The two outer 115 kV bushings of a transformer lean 13 degrees outward, to spread their terminals. Each stands on a raised neck on the tank's flat cover, which is the part wanted.
- The cover has a 380 mm hole, centred where the bushing's axis meets its top face.
- On the neck sits a flange ring, 460 mm across and 38 mm thick, square to the leaning axis. The bushing's flange rests on it.
- A current transformer, 340 mm across and 90 mm high, hangs under the ring and must stay above the cover's top face.
- The bushing's earth sleeve ends 570 mm below its flange. On the axis it has to reach the coldest oil, 355 mm below the cover's top face.
- The bushing weighs 151 kg. The tank sees full vacuum.
- It stands outdoors; 120 are needed a year.

The length is caught between two demands. The current transformer wants a long neck, and the earth sleeve, which must reach cold oil, wants a short one.

At 13 degrees the cover rises 170 x tan 13° = 39 mm toward the transformer's low edge, so the neck needs at least 90 + 39 = 129 mm on its axis. At 157 mm there are 28 mm to spare. The sleeve then ends (570 - 38 - 157) x cos 13° = 365 mm below the cover's top, 10 mm into the oil.

It is sawn from standard 406.4 x 8 mm pipe: one cut square for the ring, one at 13 degrees for the cover. Inside it measures 390 mm, which clears the cover's hole and leaves 25 mm round the transformer. Outside, the ring overhangs it by 27 mm, room for the weld. Vacuum puts only 0.1 x 203 / 8 = 2.5 N/mm² round the wall.

The same piece, turned half round, serves the other end.

The part in build123d (millimetres):

```python
"""Leaning turret."""

from functools import cache
from build123d import *

RIGHT = (1, 0, 0)
BACK = (0, 1, 0)
UP = (0, 0, 1)
HV_LEAN = 13
TURRET_D = 406.4
TURRET_WALL = 8
TURRET_L = 157
ADD = Mode.ADD
CUT = Mode.SUBTRACT


def prism(sketch, axis, a, b, mode=ADD):
    """Extrudes a sketch from a to b along an axis. Its u and v are y and z for "x", x and z for "y", x and y for "z"."""
    plane, way = {"x": (Plane.YZ.offset(a), RIGHT), "y": (Plane.XZ.offset(-a), BACK), "z": (Plane.XY.offset(a), UP)}[axis]
    extrude(plane.location * sketch, amount=b - a, dir=way, mode=mode)


def rounds(d, axis, a, b, places=((0, 0),), mode=ADD):
    with BuildSketch() as s:
        with Locations(*places):
            Circle(d / 2)
    prism(s.sketch, axis, a, b, mode)


def holes(d, axis, a, b, places=((0, 0),)):
    rounds(d, axis, a, b, places, CUT)


@cache
def make_leaning_turret():
    with BuildPart() as p:
        rounds(TURRET_D, "z", -100, TURRET_L)
        holes(TURRET_D - 2 * TURRET_WALL, "z", -100, TURRET_L)
        split(bisect_by=Plane.XY.rotated((-HV_LEAN, 0, 0)))
    return p.part


result = make_leaning_turret()
```
